- Base of a small two-wheeled contest robot of 2.15 kg. Everything stands on it or hangs under it.
- Datum: middle of the axle; x across, y toward the tail.
- Motor feet: M3 at x ±25.2 and ±56.95, y ±14.5. Brace: M3 at x 0, y ±18.
- Controller: M3 at (57.5, −67.7) and (29.9, −62.8).
- Castor: M4 at x ±16, y 185; its wheel touches the floor up to 12 mm further back.
- Glued uprights with tenons 4.5 long: x 18 to 38, y 92 to 130; x −69.85 to −64.85, y 112 to 146; x −64.5 to −52.5, y 33 to 36; x 15 to 18, y 40 to 52.
- Servo pedestal: 4 mm dowels at (53.5, 92) and (53.5, 114).
- A USB lead with its plug passes through near (−54, 82).
- The tyres' inner faces are 161.8 apart.
- Indoor use. One piece a year.

The deck must carry 21 N between axle and castor and take both screws and glued tenons. Plywood does both, and for a single piece a router needs no tooling. I make it 139.7 × 311.2 mm, which leaves over 10 mm to each tyre.

At 5 mm thick, the 4.5 mm tenons stop just short of the underside. If the whole weight sat midway, the moment would be 21 × 197 / 4 = 1,030 N mm. About 109 mm of width is left across the mortises, which gives 2.3 MPa.

The mortises are 0.2 mm larger than their tenons. The cutter runs out of their long sides at the corners, so square tenons seat fully. The one at the far edge breaks through the edge and becomes an open slot. M3 holes are 3.4 mm, M4 holes 4.5 mm, and the lead's hole is 18 mm. A second pair of castor holes lies at y 210.

The part in FreeCAD (millimetres):

```python
"""Deck. x and y start at the middle of the axle; z = 0 is the deck's underside, 25 below the axle, and z points up."""

import FreeCAD as App
import Part
from FreeCAD import Vector

PLY = 5  # as the sheet measures: the mortises follow it
CARD = 3
TENON_PLAY = 0.2
RELIEF_R = 1.6
M3_CLEAR, M4_CLEAR = 3.4, 4.5
DECK_W, DECK_L, DECK_FRONT, DECK_TOP = 139.7, 311.2, -96, 52
LEAD_HOLE_D, LEAD_HOLE_AT = 18, (-54, 82)  # passes the USB lead with its plug
SPARE_CASTOR_Y = 210  # a second pair of holes for the castor
BRACE_SCREW_Y = 18
BRACKET_T = 2
BRACKET_L = 52
FOOT_FIRST = 3.7
FOOT_PITCH = 6.35
FOOT_Y = 14.5
FOOT_USED = (0, 5)
FACE_X = 71.5
CASTOR_Y, CASTOR_PITCH = 185, 32
WALL_X = 18
WALL_TENON, SIDE_TENON = (92, 130), (112, 146)  # from and to along the deck
POST_X, POST_W, POST_Y = -69.5, 22, 33
SIDE_POST_Y, SIDE_POST_W = 36, 20
POST_TENON = 12
PAD_AT = (40, 84)
DOWELS = [(13.5, 8), (13.5, 30)]
DOWEL_D = 4
MEGA_AT = (53.5, -134)
MEGA_TURN = 80
SPACER_H = 2
MEGA_SCREWS = [(66, 7.6), (66, 35.6)]


def mortise(xs, ys):
    """The middle and the size of the mortise for a tenon between those limits."""
    return (sum(xs) / 2, sum(ys) / 2), (xs[1] - xs[0] + TENON_PLAY, ys[1] - ys[0] + TENON_PLAY)


def mortise_outline(at, size):
    """The cutter runs out of the long sides, so that the corners are free."""
    a, b, r = max(size) / 2, min(size) / 2, RELIEF_R

    def line(x1, y1, x2, y2):
        return Part.LineSegment(Vector(x1, y1, 0), Vector(x2, y2, 0)).toShape()

    def relief(x, y, out):
        return Part.Arc(Vector(x - r, y, 0), Vector(x, y + out * r, 0), Vector(x + r, y, 0)).toShape()

    outline = Part.Face(Part.Wire([
        relief(-a + r, -b, -1),
        line(-a + 2 * r, -b, a - 2 * r, -b),
        relief(a - r, -b, -1),
        line(a, -b, a, b),
        relief(a - r, b, 1),
        line(a - 2 * r, b, -a + 2 * r, b),
        relief(-a + r, b, 1),
        line(-a, b, -a, -b),
    ]))
    if size[1] > size[0]:
        outline.rotate(Vector(0, 0, 0), Vector(0, 0, 1), 90)
    outline.translate(Vector(*at, 0))
    return outline


FOOT_END = FACE_X + BRACKET_T - BRACKET_L
FOOT_SCREWS = [(side * (FOOT_END + FOOT_FIRST + k * FOOT_PITCH), y) for side in (1, -1) for k in FOOT_USED for y in (-FOOT_Y, FOOT_Y)]
BRACE_SCREWS = [(0, -BRACE_SCREW_Y), (0, BRACE_SCREW_Y)]
CASTOR_SCREWS = [(side * CASTOR_PITCH / 2, CASTOR_Y) for side in (-1, 1)]
MEGA = App.Placement(Vector(*MEGA_AT, DECK_TOP + SPACER_H), App.Rotation(Vector(0, 0, 1), MEGA_TURN))


def spot(place, x=0, y=0, z=0):
    return tuple(place.multVec(Vector(x, y, z)))


MEGA_BOLTS = [spot(MEGA, *at)[:2] for at in MEGA_SCREWS]
PEDESTAL_DOWELS = [(PAD_AT[0] + x, PAD_AT[1] + y) for x, y in DOWELS]
DECK_HOLES = [*[(at, M3_CLEAR) for at in FOOT_SCREWS + BRACE_SCREWS + MEGA_BOLTS], *[((x, y), M4_CLEAR) for x, _ in CASTOR_SCREWS for y in (CASTOR_Y, SPARE_CASTOR_Y)],
              *[(at, DOWEL_D) for at in PEDESTAL_DOWELS], (LEAD_HOLE_AT, LEAD_HOLE_D)]
TRAY_POST_TENON, SIDE_POST_TENON = [(start + (width - POST_TENON) / 2, start + (width + POST_TENON) / 2) for start, width in ((POST_X, POST_W), (SIDE_POST_Y, SIDE_POST_W))]
POST_TENONS = [(TRAY_POST_TENON, (POST_Y, POST_Y + CARD)), ((WALL_X - CARD, WALL_X), SIDE_POST_TENON)]
DECK_MORTISES = [mortise(*limits) for limits in (((WALL_X, WALL_X + 4 * PLY), WALL_TENON), ((-DECK_W / 2, PLY - DECK_W / 2), SIDE_TENON), *POST_TENONS)]

deck = Part.makeBox(DECK_W, DECK_L, PLY, Vector(-DECK_W / 2, DECK_FRONT, 0))
for at, d in DECK_HOLES:
    deck = deck.cut(Part.makeCylinder(d / 2, PLY, Vector(*at, 0)))
for at, size in DECK_MORTISES:
    deck = deck.cut(mortise_outline(at, size).extrude(Vector(0, 0, PLY)))

result = deck
Part.show(result)
```
